- Closes one end of the hollow crossbar in a robot's floor base.
- Above it: a deck plate 245 mm wide, underside 115 mm above the floor. The part's outer face is flush with the deck's end.
- In front: a 10 mm upright plate along the deck's front edge, running to the deck's end.
- Behind: a 10 mm upright plate along the rear edge, stopping 10 mm short of the deck's end.
- A levelling screw on the front plate, 40 mm in from the deck's end, carries up to 1,800 N.
- The floor may be 10 mm uneven, and the part must not touch it.
- Feet and hands meet its edges. Indoors, with splashes.
- 600 a year.

The plate has to close the box and brace the front plate close to the levelling screw. It runs from the front plate's inner face to the deck's rear edge, which makes it 235 mm long, and it covers the end of the rear plate.

It is 98 mm high. That leaves 17 mm to the floor, so the base rests on its screws and not on this edge.

I cut it by laser from 10 mm S235, the same thickness as the plates it is welded to. Strength does not decide that: 1,800 N over 98 x 10 mm is under 2 MPa of shear. The outline is broken 0.3 mm on both faces for hands and for the coat. That alone would leave the lower rear corner sharp across the plate's thickness, and no neighbour covers it. So it is filed to the same 0.3 mm before coating. Powder goes on after welding.

The part in OpenSCAD (millimetres):

```openscad
// Crossbar end, drawn lying flat: x runs from front to rear, with its zero 549 mm behind the deck's rear edge; y is the height above the floor, and z the thickness.

$fn = 96;

EDGE_BREAK = 0.3;  // on the cut edges of sheet and plate that a hand meets
PLATE = 10;
DECK = 125;
BAR_FRONT = -794;
BAR_BACK = -549;
BAR_BOTTOM = 17;
eps = 0.01;

module oblong(x0, x1, y0, y1) {
    translate([x0, y0]) square([x1 - x0, y1 - y0]);
}

// A convex plate with its outline chamfered on both its faces.
module broken_plate(thick) {
    hull() {
        linear_extrude(thick) offset(delta = -EDGE_BREAK) children();
        translate([0, 0, EDGE_BREAK]) linear_extrude(thick - 2 * EDGE_BREAK) children();
    }
}

difference() {
    broken_plate(PLATE)
        oblong(BAR_FRONT + PLATE, BAR_BACK, BAR_BOTTOM, DECK - PLATE);

    // the lower rear corner, which no neighbour covers
    translate([BAR_BACK, BAR_BOTTOM, -eps])
        linear_extrude(PLATE + 2 * eps)
            polygon([
                [-EDGE_BREAK - eps, -eps],
                [eps, -eps],
                [eps, EDGE_BREAK + eps]
            ]);
}
```
